On top of a hi-hat stand's lower column sits the fixed half of a height clamp. The column's end is 28.36 mm across over its top 22 mm and must hold this part permanently. A 25.4 mm upper tube slides through, gripped by a slit nylon sleeve 28 mm outside and 23 mm high under a 31 mm lip, 1.8 mm thick, that reaches over this part. The sleeve's foot is 3 mm above the column's end, and it has a 5 mm peg, 2.3 mm proud, 11.5 mm above that foot on this part's side.

Measured from the axis, an M8 bolt stands 24 mm to one side, and a swinging jaw turns on a 5 mm pin 28.5 mm to the other, in a fork 11.4 mm high. Both centre on the peg's height. The jaw's face stays 3 mm away. A normal hand pulls the bolt to 1,250 N, a hard one to 2,500 N; the seat above pushes down with 300 N. Build quantity is 8,000 yearly.

The part joins a socket, half a ring, a threaded ear and a hinge eye. Die-cast zinc makes that in one shot, with the seat, pin hole and thread machined afterwards and chrome on top.

A skirt runs 21 mm down over the column. Bored to 28.3 mm, it is a 0.06 mm press fit and needs no screw. An inner shoulder lands on the column's end, so the 300 N goes straight into the tube. The sleeve stands on the upper side of the same shoulder.

The half ring is 40 mm outside and 28 mm inside, a 6 mm wall, with a blind hole for the sleeve's peg. The ear is tapped M8 through 11.5 mm, so the bolt screws home from behind and stays as a stud. Opposite, an 11 mm high tongue with a 5.1 mm hole lets the pin turn.

Pockets core the roots of ear and tongue, where the zinc would otherwise be thick. At a hard 2,500 N I estimate 170 MPa in the ring, against a yield of about 220. That is to be tested.

The part in OpenSCAD (millimetres):

```openscad
// Clamp body; z = 0 is the sleeve's foot, 3 mm above the column's end.

$fn = 96;
eps = 0.01;

DRAFT = 1;
BASE_D = 28.575;
UPPER_D = 25.4;
CLAMP_D = 40;
CLAMP_H = 23;
CLAMP_BORE = 28;
SKIRT_L = 24;
SHOULDER = 3;
CLAMP_PIN_X = 28.5;
CLAMP_PIN_D = 5;
CLAMP_BOLT_X = -24;
EAR_D = 19;
EAR_Y = 13;
EAR_GAP = 3;
TONGUE_H = 11;
TONGUE_EYE_R = 5.8;
SKIRT_BORE = 28.3;
SLEEVE_PEG_D = 5;
// cores the tongue's root from the side that is in compression
TONGUE_CORE = [6.5, 3, 1];
TONGUE_CORE_X = 18.5;
TONGUE_CORE_Y = 8.5;

machined = true;

r = BASE_D / 2;
mid = CLAMP_H / 2;

function ray(length, angle) = length * [cos(angle), sin(angle)];
function lean(depth, angle = DRAFT) = depth * tan(angle);

// stands its children on a plane that faces +y
module backward(origin) {
    translate(origin) rotate([-90, 0, 0]) children();
}

// rounded rectangle that narrows with its depth
module rounded_rect(width, height, radius, depth, angle = DRAFT) {
    hull()
        for (x = [-1, 1], y = [-1, 1])
            translate([x * (width / 2 - radius), y * (height / 2 - radius), 0])
                cylinder(h = depth, r1 = radius, r2 = radius - lean(depth, angle));
}

// The half ring behind y = 0, with its ear.
module clamp_half() {
    r = CLAMP_D / 2;
    y = EAR_GAP / 2;
    web = 5;
    difference() {
        union() {
            intersection() {
                rotate([90, 0, 90])
                    linear_extrude(2 * CLAMP_D, center = true)
                        polygon([
                            [y, -2],
                            [y + r, -2 + lean(r)],
                            [y + r, CLAMP_H - lean(r)],
                            [y, CLAMP_H],
                        ]);
                cylinder(h = 3 * CLAMP_H, r = r, center = true);
            }
            hull()
                for (x = [CLAMP_BOLT_X, 0])
                    backward([x, y, mid])
                        cylinder(h = web, r1 = EAR_D / 2, r2 = EAR_D / 2 - lean(web));
            backward([CLAMP_BOLT_X, y, mid])
                cylinder(h = EAR_Y - y, r1 = EAR_D / 2 - 0.3, r2 = EAR_D / 2 - 0.7);
        }
        cylinder(h = 3 * CLAMP_H + 2, d = CLAMP_BORE, center = true);
    }
}

module skirt() {
    difference() {
        rotate_extrude()
            polygon([
                [SKIRT_BORE / 2, -SKIRT_L],
                [r + 1.4, -SKIRT_L],
                [r + 2.7, 3.5 - SKIRT_L],
                [r + 3.3, -8],
                [r + 3.3, 1],
                [UPPER_D / 2 + 0.3, 1],
                [UPPER_D / 2 + 0.5, -SHOULDER],
                [SKIRT_BORE / 2, -SHOULDER],
            ]);
        // above
        translate([0, CLAMP_BORE / 2, 0])
            rotate([DRAFT, 0, 0])
                translate([-2 * CLAMP_D, -2 * CLAMP_D, 0])
                    cube([4 * CLAMP_D, 4 * CLAMP_D, 10]);
    }
}

// tongue of the hinge
module tongue() {
    eye = [CLAMP_PIN_X, 0];
    depth = CLAMP_D / 2 - 3;
    tip = TONGUE_H / 2 - lean(depth);
    intersection() {
        linear_extrude(CLAMP_H) {
            translate(eye) circle(TONGUE_EYE_R);
            polygon([
                [CLAMP_BORE / 2 + 1, EAR_GAP / 2],
                eye,
                eye + ray(TONGUE_EYE_R - 0.05, 60),
                ray(CLAMP_D / 2 - 0.3, 56),
            ]);
        }
        // thickest at y = 0
        translate([CLAMP_PIN_X, 0, mid])
            rotate([90, 0, 90])
                linear_extrude(CLAMP_D, center = true)
                    polygon([
                        [-depth, -tip],
                        [0, -TONGUE_H / 2],
                        [depth, -tip],
                        [depth, tip],
                        [0, TONGUE_H / 2],
                        [-depth, tip],
                    ]);
    }
}

difference() {
    union() {
        difference() {
            union() {
                skirt();
                clamp_half();
            }

            // takes the sleeve's peg
            backward([0, CLAMP_BORE / 2 - 1, mid])
                cylinder(h = 3.8, r1 = SLEEVE_PEG_D / 2 + 0.2, r2 = SLEEVE_PEG_D / 2 + 0.1);

            // cores the root of the ear
            backward([1.5 - CLAMP_BORE / 2, EAR_GAP / 2 - eps, mid])
                rounded_rect(7, 7, 1.5, 9 + eps);
        }
        tongue();
    }

    backward([TONGUE_CORE_X, 0, mid])
        rounded_rect(TONGUE_CORE[0], TONGUE_CORE[1], TONGUE_CORE[2], TONGUE_CORE_Y, 2);

    if (machined) {
        translate([CLAMP_PIN_X, 0, 0])
            cylinder(h = CLAMP_H, r = CLAMP_PIN_D / 2 + 0.05);
        // the bolt is screwed home from behind and stands as a stud
        backward([CLAMP_BOLT_X, 0, mid])
            cylinder(h = EAR_Y + eps, r = 4);
    }
}
```
